A forearm turns about an upright axis over a fixed brake disc. This part carries the brake caliper on the forearm's rear end.

Datum: the brake pad's centre, 124 mm from the axis, at mid-thickness of the disc. x points outward, z up.

- Disc: 280 mm in diameter, 10 mm thick. Six screw heads stand 8 mm above it on a 157 mm circle.
- Forearm: a flat steel end face at x = -63, 120 mm wide, from z = 21 to 141.
- Caliper: 72 mm wide, with M8 threads in its side face at x = -8 and 32, z = 20 and -20.
- A brake cylinder of 68 mm diameter stands on the caliper, above the pad.
- Braking force at the pad: 1.8 kN, sideways, in either direction.
- Indoor use; 30 needed a year.

The braking force acts across the caliper, so a plate bolted to the caliper's side is bent flatwise. That sets the thickness. At the forearm the plate is 53 mm high and 20 mm thick: 1.8 kN × 63 mm on 3,530 mm³ gives 32 MPa, with some twist on top.

Bolting to the side face also keeps the plate 36 mm off the centre line, 2 mm clear of the brake cylinder. I use only the upper pair of threads, because the disc lies between the two rows. The lower edge runs 3 mm above the disc and slants up toward the forearm, which carries it over the screw heads.

S355 plate, laser cut, with two 9 mm holes drilled for the M8 screws. The tall end is welded to the forearm's end face. A folded sheet bracket would need ribs to be as stiff flatwise.

The model, in build123d:

```python
"""Elbow brake bracket."""

import math
from build123d import *

CLEAR = {5: 5.5, 6: 6.6, 8: 9, 10: 11, 12: 13.5, 16: 17.5, 20: 22}
SLEW_DISC, ELBOW_DISC, WRIST_DISC = (470, 172, 200, 12), (280, 132, 157, 6), (240, 86, 108, 6)  # outside, bore, screw circle, screws
PAD_INSET = 16
CALIPER_HOLES = (-8, 32)
CALIPER_ROW = 20
BRACKET_T = 20
FORE_REAR = 61
SLEW_PAD, ELBOW_PAD, WRIST_PAD = (disc[0] / 2 - PAD_INSET for disc in (SLEW_DISC, ELBOW_DISC, WRIST_DISC))


def outline(corners, bevel=False):
    """A face through corners (x, y) or (x, y, size): rounded with that radius, or chamfered. A negative size is always a radius."""
    corners, runs = [c for k, c in enumerate(corners) if tuple(c[:2]) != tuple(corners[k - 1][:2])], []
    for a, b, c in zip(corners[-1:] + corners[:-1], corners, corners[1:] + corners[:1]):
        here, size = Vector(b[:2]), b[2] if len(b) > 2 else 0
        rounded, size = size < 0 or (size > 0 and not bevel), abs(size)
        u, v = (Vector(a[:2]) - here).normalized(), (Vector(c[:2]) - here).normalized()
        half = math.radians(u.get_angle(v)) / 2
        back = size / math.tan(half) if rounded else size
        crown = here + (u + v).normalized() * (size / math.sin(half) - size) if rounded else None
        runs.append((here + u * back, crown, here + v * back))
    edges = []
    for (start, crown, end), (following, _, _) in zip(runs, runs[1:] + runs[:1]):
        if (end - start).length > 1e-6:
            edges.append(Edge.make_line(start, end) if crown is None else Edge.make_three_point_arc(start, crown, end))
        if (following - end).length > 1e-6:
            edges.append(Edge.make_line(end, following))
    face = Face(Wire(edges))
    return face if face.normal_at().Z > 0 else -face


def holes(points, d, plane=Plane.XY):
    """Through holes, square to the plane."""
    with Locations(*[plane * Pos(*p) for p in points]):
        Hole(d / 2)


def caliper_bracket(corners, row):
    """Drawn lying flat: x outward and y up from the brake pad's centre; z = 0 is the face against the caliper, 36 mm to the side of that centre."""
    with BuildPart() as p:
        extrude(outline(corners), BRACKET_T)
        holes([(x, row) for x in CALIPER_HOLES], CLEAR[8])
    return p.part


root = FORE_REAR - ELBOW_PAD

result = caliper_bracket([(root, 32), (-24, 8, 5), (48, 8, 5), (48, 34, 5), (root, 85)], CALIPER_ROW)
```
